A single-use centrifuge chamber is pushed onto this driver by hand and pulled off after the run. It must be centred, driven both ways and held, without anyone holding the shaft.

Heights are from the shaft's shoulder. Above it the shaft is 10 mm thick and 11 long, with an M4 thread in its end and a key 3 mm wide that reaches 6.2 mm from the axis. An M4 screw with a washer 12 mm across and 1 thick holds the part on the shaft.

The chamber's floor lies at 16. Its skirt tapers at 8 degrees to the axis: inside radius 22.6 at height 16, 24.15 at height 5. Two opposite lugs reach in to radius 21; they are 10 wide and lie between heights 6 and 9.

Sprung ball units, 6 mm across and 7 long with 5 mm balls that stand out 1.2, are available to hold the lugs. Speed is 2,500 rpm and peak torque 1.4 N m. Spilt liquid may reach the part, and a seal lies below it. Quantity: 400 a year.

The taper centres the chamber, so it is turned in one setting with the 10 mm bore. Aluminium keeps the rotating mass low, and the loads allow it: 1.4 N m at about 22.5 mm is 31 N on each lug.

The top ends at 15.4, 0.6 below the chamber's floor, so the cones meet before the faces do. Two milled slots, 10.2 wide, go down to radius 20.6; that leaves the lugs 0.2 mm of play in width and 0.4 at their tips. The slots run the full height, so liquid drains out.

A ball unit is pressed into the floor of each slot at height 10.8, where its ball snaps over the lug's top edge. The holes are 0.03 under size.

The recess for the screw's washer begins at 11.5, half a millimetre above the shaft's end, so the screw clamps the coupling and not the shaft. Below height 5 the outside is a plain cylinder, which slings spills away from the seal.

The part in build123d (millimetres):

```python
"""Chamber coupling. The shaft's shoulder, from which the text counts heights, lies at z = 160 here."""

import math
from functools import cache
from build123d import *

CHAMBER_UNDER = 176
SKIRT_R = 22.6
SKIRT_FOOT = 165
TAPER = 8
LUG_R = 21
LUG_W = 10
DRIVE_SLOT_R, DRIVE_SLOT_W, DETENT_AT = LUG_R - 0.4, LUG_W + 0.2, Vector(19.3, 0, 170.8)
CUT = Mode.SUBTRACT
PRESS = 0.03  # the ball units' holes are reamed so much under size


def block(xs, ys, zs, mode=Mode.ADD):
    with Locations((min(xs), min(ys), min(zs))):
        Box(*(abs(b - a) for a, b in (xs, ys, zs)), align=Align.MIN, mode=mode)


def outline(plane, points, radius=0):
    """radius rounds all corners; a third number in a point rounds that corner alone."""
    with BuildSketch(plane) as sketch:
        Polygon(*[point[:2] for point in points], align=None)
        if radius:
            fillet(sketch.vertices(), radius)
        for x, y, own in (point for point in points if len(point) == 3):
            fillet(sketch.vertices().sort_by_distance((x, y))[0], own)
    return Sketch([f if f.normal_at().dot(plane.z_dir) > 0 else -f for f in sketch.sketch.faces()])


def turned(*points, mode=Mode.ADD):
    """The profile (radius, z) revolved about z."""
    revolve(outline(Plane.XZ, points), Axis.Z, mode=mode)


def slant(run, angle=1):
    return run * math.tan(math.radians(angle))


SHAFT_SHOULDER = 160
SHAFT_TOP = 171
COUPLING_TOP = CHAMBER_UNDER - 0.6
COUPLING_SEAT = SHAFT_TOP + 0.5


def taper_r(z):
    return SKIRT_R + slant(CHAMBER_UNDER - z, TAPER)


DETENT_SEATS = [Rot(0, 0, turn) * Pos(DRIVE_SLOT_R, 0, DETENT_AT.Z) * Rot(0, 90, 0) for turn in (0, 180)]
DETENT_D = 6
DETENT_L = 7


@cache
def make_chamber_coupling():
    z0, z1, r = SHAFT_SHOULDER, COUPLING_TOP, taper_r(SKIRT_FOOT)
    with BuildPart() as coupling:  # it slings spills away from the seal
        turned((5.3, z0), (r, z0), (r, SKIRT_FOOT), (taper_r(z1 - 0.5), z1 - 0.5), (taper_r(z1) - 0.5, z1), (7, z1), (7, COUPLING_SEAT), (5, COUPLING_SEAT), (5, z0 + 0.3))
        block((0, 6.4), (-1.5, 1.5), (z0, z1), CUT)  # keyway, DIN 6885
        for side in (-1, 1):
            block((side * DRIVE_SLOT_R, side * 2 * r), (-DRIVE_SLOT_W / 2, DRIVE_SLOT_W / 2), (z0, z1), CUT)
        with Locations(*DETENT_SEATS):
            Hole((DETENT_D - PRESS) / 2, DETENT_L + 1)
    return coupling.part


result = make_chamber_coupling()
```
